The ends of a robot's control panel need closing, and each end carries a handle that people grab; 600 a year, indoors. With the panel's lower rear corner as zero, forward and up in mm, a folded shell of 1.9 mm aluminium has its outer face along (0, 0), (0, 45), (63, 159), (142, 159) and (142, 117), with 3.8 mm outside radii at its bends, and a separate tray closes the underside by way of (79, 0). The handle's feet, with M4 threads 9 mm deep, stand at (34, 26) and (97, 137), and its grip is 30 mm out. A level pull of up to 200 N at the handle tips the robot.

The end has to match the shell's profile and hold the handle, so a flat plate is enough. It is laser-cut from 5052, which welds well to an aluminium shell.

I make it 3.04 mm thick, against the shell's 1.9 mm. The handle pulls on two small screw heads, and the thicker sheet is (3.04 / 1.9)³ = 4 times as stiff in bending there. An M4 x 10 screw from inside then enters the handle by 7 mm of its 9.

The outline follows the shell's outer face, and its corners have the same 3.8 mm radius as the shell's bends, so the weld can be dressed flush. The two handle holes are 4.5 mm. Hands meet this edge, so the plate is tumbled before it is welded in and coated. It is flat and alike on both faces, so one piece fits either end.

CAD program (build123d, mm):

```python
"""Panel cheek, drawn at its height and reach on the robot: y forward and z up from the floor under the drive axle.
The panel's lower rear corner, the brief's zero, is at y = -460, z = 1126. The middle of the plate's thickness is at x = 0."""

import math
from build123d import *

THIN = 1.9
SHEET = 3.04
CLEAR = {3: 3.4, 4: 4.5, 5: 5.5, 6: 6.6, 8: 9, 10: 11}
POST_TOP = 1126
PANEL_LINE = ((-460, POST_TOP), (-460, 1171), (-397, 1285), (-318, 1285), (-318, 1243), (-381, POST_TOP))  # y, z
HANDLE_FEET = ((-363, 1263), (-426, 1152))
DOWN = (Align.CENTER, Align.CENTER, Align.MAX)
X = Vector(1, 0, 0)
Z = Vector(0, 0, 1)


def sin(a):
    return math.sin(math.radians(a))


def tan(a):
    return math.tan(math.radians(a))


def at(point, z=Z, x=None):
    """A place at point whose own z points along z."""
    return Location(Plane(origin=point, x_dir=x, z_dir=z))


def run(points, radii, closed=False):
    """Straights through points, with a radius at each corner."""
    points = [Vector(p) for p in points]
    radii = radii if isinstance(radii, (list, tuple)) else [radii] * len(points)
    knees = []
    for k, (p, r) in enumerate(zip(points, radii)):
        if not r or not closed and k in (0, len(points) - 1):
            knees.append((p, None, p))
            continue
        a, b = (points[k - 1] - p).normalized(), (points[(k + 1) % len(points)] - p).normalized()
        half = a.get_angle(b) / 2
        knees.append((p + a * (r / tan(half)), p + (a + b).normalized() * (r / sin(half) - r), p + b * (r / tan(half))))
    edges = []
    for k, (start, middle, end) in enumerate(knees):
        if middle is not None:
            edges.append(Edge.make_three_point_arc(start, middle, end))
        onward = knees[(k + 1) % len(knees)][0]
        if (closed or k < len(knees) - 1) and (onward - end).length > 1e-6:
            edges.append(Edge.make_line(end, onward))
    return edges


def outline(points, radii=0):
    """A flat shape with rounded corners."""
    face = Face(Wire(run(points, radii, closed=True)))
    return face if face.normal_at().Z > 0 else -face


def hole(d, depth, places):
    with Locations(*places):
        Cylinder(d / 2, depth, align=DOWN, mode=Mode.SUBTRACT)


with BuildPart() as cheek:
    extrude(Plane.YZ * outline(PANEL_LINE, 2 * THIN), SHEET / 2, both=True)
    hole(CLEAR[4], SHEET, [at((SHEET / 2, y, z), X) for y, z in HANDLE_FEET])

result = cheek.part
```
